Two white 3 mm LEDs shine forward from a drone's nose, and this piece holds them and lets their light out. The datum is the nose's outer face, at the seam where the upper shell comes down. The lower shell has an opening there, 13.2 mm wide and 4.6 mm deep below the seam. Its wall is about 1.1 mm thick, and two posts stand inside with their faces 2.9 mm behind the datum, 13.2 mm apart, up to 2.9 mm below the seam. Each LED has a 4.2 mm long body with a 3.8 mm collar behind it. The nose takes the first knock in a crash. We build 200,000 drones a year.

I make lens and lamp holder one piece, which saves a bracket. Polycarbonate is clear and takes the knocks on the nose. It is injection moulded.

The face is 13 x 4.4 mm, with 0.1 mm of play a side in the opening. Behind it a flange, 16 mm wide, 5.7 mm high and 1.2 mm thick, is too large to come out through the nose. It sits between the wall and the two posts, so the piece drops in from above and the upper shell traps it.

Two tubes point backward, 6.8 mm apart. They are 4.4 mm deep, so each LED's body goes in until its collar meets the end, with 0.2 mm to spare in front. The bore is 3.05 mm at the bottom and opens slightly toward the mouth, as draft and as a lead-in. So it doesn't grip the LED: a drop of glue at the collar, of a kind that doesn't craze polycarbonate, keeps it in.

The model, in build123d:

```python
"""Lamp lens. Its face is z = 0, its two lamp tubes point to -z. Up is +y, and y = 0 is the lamps' middle line, 2.9 mm below the seam."""

import math
from build123d import *

WALL = 1.1
RIB = 1.2  # free-standing ribs and tabs
DRAFT = 0.75
PLAY = 0.1  # a side, between mouldings that run or nest
TOUCH = 0.05  # at stops and round trapped parts
FRONT_ARM_Z = 25
ARM_SLOT = 7
FRONT_SEAM = FRONT_ARM_Z + ARM_SLOT
LED_D = 3
LAMP_Z = 29.1
LAMP_X = 3.4
LAMP_FACE = (13, 4.4)
LAMP_FLANGE = (16, 5.7)
LAMP_TUBE_L = 4.4
LAMP_INSIDE = -1.5


def lean(height, draft=DRAFT):
    return abs(height) * math.tan(math.radians(draft))


def pair(*points):
    return [(side * x, y) for x, y in points for side in (1, -1)]


def corners(box, x=0, y=0):
    return [(x + box[0], y + box[2]), (x + box[1], y + box[2]), (x + box[1], y + box[3]), (x + box[0], y + box[3])]


def outline(points, z=0, inset=0, plane=Plane.XY):
    """The sketch through the corners, z above the plane, drawn in by inset, each corner blended."""
    spots, count = [Vector(p[0], p[1]) for p in points], len(points)
    turn = math.copysign(1, sum(spots[k - 1].cross(spots[k]).Z for k in range(count)))
    inward = [Vector(0, 0, turn).cross(spots[k] - spots[k - 1]).normalized() for k in range(count)]
    spots = [p + (a + b) * (inset / (1 + a.dot(b))) for p, a, b in zip(spots, inward, inward[1:] + inward[:1])]
    blends = [p[2] if len(p) > 2 else 0 for p in points]
    sides = []
    for k in range(count):
        run = spots[k] - spots[k - 1]
        step = run.normalized() * min(1, 0.9 * run.length / (blends[k - 1] + blends[k] or 1))
        sides.append((spots[k - 1] + step * blends[k - 1], spots[k] - step * blends[k]))
    edges = []
    for k, (start, end) in enumerate(sides):
        edges.append(Edge.make_line(start, end))
        if blends[k]:
            edges.append(Edge.make_bezier(end, spots[k], sides[(k + 1) % count][0]))
    return plane.offset(z) * Face(Wire(edges))


def slab(points, start, end, mode=Mode.ADD, plane=Plane.XY):
    return extrude(outline(points, start, 0, plane), end - start, dir=plane.z_dir, mode=mode)


def posts(places, d, root, tip, mode=Mode.ADD, draft=DRAFT, plane=Plane.XY):
    """Round bosses or holes, d across at the tip and growing toward the root."""
    way = plane.z_dir * math.copysign(1, tip - root)
    with Locations(*[Plane(plane.from_local_coords((x, y, root)), z_dir=way).location for x, y in places]):
        foot = (Align.CENTER, Align.CENTER, Align.MIN)
        if draft:
            Cone(d / 2 + lean(root - tip, draft), d / 2, abs(tip - root), align=foot, mode=mode)
        else:
            Cylinder(d / 2, abs(tip - root), align=foot, mode=mode)


inside, up = LAMP_INSIDE, FRONT_SEAM - PLAY - LAMP_Z
with BuildPart() as lens:
    slab(corners((-LAMP_FACE[0] / 2, LAMP_FACE[0] / 2, up - LAMP_FACE[1], up)), inside, 0)
    slab(corners((-LAMP_FLANGE[0] / 2, LAMP_FLANGE[0] / 2, up - LAMP_FLANGE[1], up)), inside - RIB, inside)
    posts(pair((LAMP_X, 0)), LED_D + 2 * WALL + PLAY, inside - RIB, inside - RIB - LAMP_TUBE_L)
    posts(pair((LAMP_X, 0)), LED_D + TOUCH, inside - RIB - LAMP_TUBE_L, inside - RIB, Mode.SUBTRACT, 0.6)

result = lens.part
```
